At a robot's elbow, fifteen M8 screws clamp an aluminium casting to a reducer, each with 24 kN. This part lies under their 13 mm heads and keeps them from crushing the casting. It sits on a machined floor 98 mm in diameter, in a recess 25 mm deep. From the joint's axis, nine screws lie at radius 39 mm, at 0° and ±25° from the directions 60°, 180° and 300°; six lie at radius 23 mm, ±20° from the same directions. A grease plug with a 12 mm head, seated on the casting at radius 37 mm and 0°, must stay within reach. The joint passes 960 N m at peak, by friction. Make 500 a year.

Under a bare head the bearing area is π/4 × (13² − 9²) = 69 mm², so 24 kN would press the aluminium with 347 MPa. Separate washers would have to be small, since the nearest screws are only 15.7 mm apart. One plate under all fifteen cannot be left out or mixed up.

I make it 5 mm thick, in 450 HB wear plate that the heads do not dent. Even if each head's load spread no further all round than toward its nearest neighbour, it would act on π/4 × (15.7² − 9²) = 130 mm², or 185 MPa. On the other sides it spreads further, so the real pressure is lower.

The outline is a 97 mm disc, which drops into the 98 mm floor with 0.5 mm all round. The screw holes are 9 mm, and a 14 mm hole lets the plug seat on the casting itself. Everything is a flat contour, so laser cutting makes it in one step, and the plate needs no machining after hardening.

CAD program (OpenSCAD, mm):

```openscad
// J3 thrust plate.

$fn = 96;

CLEAR_8 = 9;

function polar(r, angle) = [r * cos(angle), r * sin(angle)];

function in_three_groups(r, angles) = [for (group = [60, 180, 300], angle = angles) polar(r, group + angle)];

RV_J3_out_bolts = concat(in_three_groups(39, [-25, 0, 25]), in_three_groups(23, [-20, 20]));
RV_J3_cranks = [74, 0];  // circle, start

J3_RECESS = 58;
J3_FLOOR_D = 2 * J3_RECESS - 18;
J3_outlet = polar(RV_J3_cranks[0] / 2, RV_J3_cranks[1]);  // the outlet of J3, behind one crank
THRUST_T = 5;
THRUST_PLUG_HOLE = 14;

module thrust_plate_blank(d, bolts, outlet) {
    difference() {
        circle(d / 2 - 0.5, $fn = 192);
        for (p = bolts)
            translate(p) circle(d = CLEAR_8);
        translate(outlet) circle(d = THRUST_PLUG_HOLE);
    }
}

linear_extrude(THRUST_T)
    thrust_plate_blank(J3_FLOOR_D, RV_J3_out_bolts, J3_outlet);
```
